- Closes a drone's slide-in lithium battery (580 g) and latches it in the aircraft.
- Datum: the case's rim plane, y from the front edge. The rim is 48 wide and 164.9 long, with corners of 3.5 mm radius in front and 13 behind; the wall is 1.3 thick, its inner edge bevelled by 0.35 along the sides. The lid is joined to it for good.
- A socket 20 wide fills the case's front end from y 0 to 7, up to the rim. Plugging in pushes it rearward.
- The cells lie 4.9 below the rim and end at y 145.4. Behind them the case has a bulkhead, from y 146.5 to 147.6, with its top 1.5 below the rim: the pressed latch comes down on it, not on the cells.
- The aircraft's deck lies 2.0 above the rim as far as y 151. A window in it, 23 wide, runs from y 143 to 148; its rear edge is the catch. Behind the deck there is room up to 8 mm.
- The battery slides out rearward, released by one thumb. It must hold at 3 g, 17 N.
- Dry, 0 to 40 °C, next to lithium cells.
- 20,000 a year.

Next to lithium cells I want a flame-retardant grade, so the lid is moulded in PC-ABS V0. The plate is 1.4 mm, which leaves 0.6 mm under the deck; at the tongue and for 8 mm in front of its root it is 1.7 mm, which leaves 0.3 mm.

The latch is part of the lid: a tongue 22 mm wide, freed by a U-shaped slot from y 130 back. Its barb is 21 mm wide, rises 1.1 mm into the deck's window and stands 0.1 mm in front of the catch edge. Behind the deck the lid swells into a hump 7.5 mm high, and the tongue's end in it is the thumb pad.

Pressing the pad, 26 mm behind the root, lowers the barb at 18 mm by the 1.1 mm that frees it. The tongue is 1.7 mm thick, so its root strains by about 1.1 x 1.7 / (18² − 18³ / 78) = 0.75 %. A thumb can press on until the tongue meets the bulkhead, 1.5 mm down at 17.7 mm; the root then strains by 1.5 x 1.7 / (17.7² − 17.7³ / 78) = 1.05 %, the most it sees.

Two lips, 1.5 mm deep, locate the lid inside the case walls for joining. A short rib just behind the socket takes the push of the plug.

The part in build123d (millimetres):

```python
"""Battery lid, in the aircraft's coordinates: the case's rim plane is z = 213 and its front edge y = -56.9."""

import math
from build123d import *

CUT = Mode.SUBTRACT
DRAFT = 0.8  # on moulded walls, degrees
ROOT_R = 0.7
DECK_Z = 215
PACK_HALF, PACK_Y, PACK_Z, PACK_WALL, LID_T = 24, (-56.9, 108), (172.8, 213), 1.3, 1.4
JACK_SIZE = (20, 7, 7)  # the pack's socket; its live contacts lie deep in slots
LATCH_ROOT = 73
LATCH_BARB = 91
LATCH_HALF = 11
LATCH_T = 1.7
BULKHEAD_Y, TAIL_Y, TAIL_TOP = 89.6, 95.5, 220.5
LIP_R = 0.4  # at the roots of the lid's lips


def tan(a):
    return math.tan(math.radians(a))


def oblong(x0, x1, y0, y1):
    return [(x0, y0), (x1, y0), (x1, y1), (x0, y1)]


def mirrored(half):
    """A whole outline from its right half."""
    return [*half, *[(-x, y) for x, y in reversed(half) if x]]


ALONG_X = Plane.YZ  # sketch (y, z), height x


def outline(points, r=0):
    """A flat face through the points, with corners of radius r."""
    turn = sum(a[0] * b[1] - b[0] * a[1] for a, b in zip(points, [*points[1:], points[0]]))
    face = Face(Wire.make_polygon(points if turn > 0 else points[::-1]))
    return face.fillet_2d(r, face.vertices()) if r else face


def sketch(shape, z=0, r=0, on=Plane.XY):
    """An outline, as points or a face, drawn at height z over a plane."""
    face = shape if isinstance(shape, Face) else outline(shape, r)
    return on * Pos(0, 0, z) * (face if face.normal_at().Z > 0 else -face)


def prism(shape, z0, z1, draft=0, r=0, on=Plane.XY):
    """An outline drawn at height z0 and extruded to z1; a positive draft narrows it on the way."""
    face = Pos(0, 0, z0) * (shape if isinstance(shape, Face) else outline(shape, r))
    if not draft:
        return on * Solid.extrude(face, (0, 0, z1 - z0))
    far = face.outer_wire().offset_2d(-abs(z1 - z0) * tan(draft), kind=Kind.INTERSECTION)
    return on * Solid.make_loft([face.outer_wire(), Pos(0, 0, z1 - z0) * far], ruled=True)


def inside_corners(piece):
    """The edges at which two faces meet in a sharp inside corner."""
    sides = {}
    for face in piece.faces():
        for edge in face.edges():
            sides.setdefault(edge, []).append(face)
    return ShapeList(edge for edge, (a, *others) in sides.items() for b in others
                     if a.normal_at(edge @ 0.5).cross(b.normal_at(edge @ 0.5)).dot(edge % 0.5) < -0.6)


def roots(piece, z):
    """The inside corners in which walls, ribs and bosses stand on the floor at that height."""
    rims = {edge for face in piece.faces().filter_by(Plane.XY) if abs(face.center().Z - z) < 0.01 and face.area > 10 for edge in face.edges()}
    return inside_corners(piece).filter_by(lambda edge: edge in rims)


def upright_corners(piece, height):
    """The inside corners between walls of that height or more."""
    return inside_corners(piece).filter_by(lambda edge: abs((edge @ 1 - edge @ 0).Z) > height)


def pack_outline(less=0):
    face = outline(oblong(less - PACK_HALF, PACK_HALF - less, PACK_Y[0] + less, PACK_Y[1] - less))
    face = face.fillet_2d(13 - less, face.vertices().group_by(Axis.Y)[-1])
    return face.fillet_2d(3.5 - less, face.vertices().group_by(Axis.Y)[0])


def tail_hump(depth=0):
    plan = pack_outline(0.3 + depth) & outline(oblong(-30, 30, TAIL_Y + depth, 120))
    return prism(plan.face(), PACK_Z[1] + (-0.5 if depth else 0.5), TAIL_TOP - depth, 4)


def latch_slot():
    half, end = LATCH_HALF, PACK_Y[1] - 4.5
    return prism(mirrored([(half, end), (half, LATCH_ROOT), (half + 1.1, LATCH_ROOT), (half + 1.1, end + 1.1)]), PACK_Z[1] - 1, TAIL_TOP + 1, -DRAFT)


z, top = PACK_Z[1], PACK_Z[1] + LID_T
with BuildPart() as lid:
    extrude(sketch(pack_outline(), z), LID_T)
    add(tail_hump())
    add(tail_hump(PACK_WALL), mode=CUT)
    fillet(upright_corners(lid, 4) + roots(lid, TAIL_TOP - PACK_WALL), ROOT_R)
    add([prism(oblong(x - 0.5, x + 0.5, PACK_Y[0] + 6, BULKHEAD_Y - 2), z, z - 1.5)
         for x in (PACK_WALL + 0.6 - PACK_HALF, PACK_HALF - PACK_WALL - 0.6)])  # locating lips
    fillet(roots(lid, z), LIP_R)
    extrude(sketch(oblong(-LATCH_HALF - 0.5, LATCH_HALF + 0.5, LATCH_ROOT - 8, LATCH_BARB - 2), z), LATCH_T)
    extrude(sketch(oblong(-5, 5, PACK_Y[0] + JACK_SIZE[1] + 0.1, PACK_Y[0] + JACK_SIZE[1] + 1.6), z), -4, taper=DRAFT)  # backs the socket
    extrude(sketch([(LATCH_BARB - 4, top), (LATCH_BARB, top), (LATCH_BARB, DECK_Z + 1.1), (LATCH_BARB - 0.7, DECK_Z + 1.1)], 0.5 - LATCH_HALF,
                   on=ALONG_X), 2 * LATCH_HALF - 1)
    add(latch_slot(), mode=CUT)

result = lid.part
```
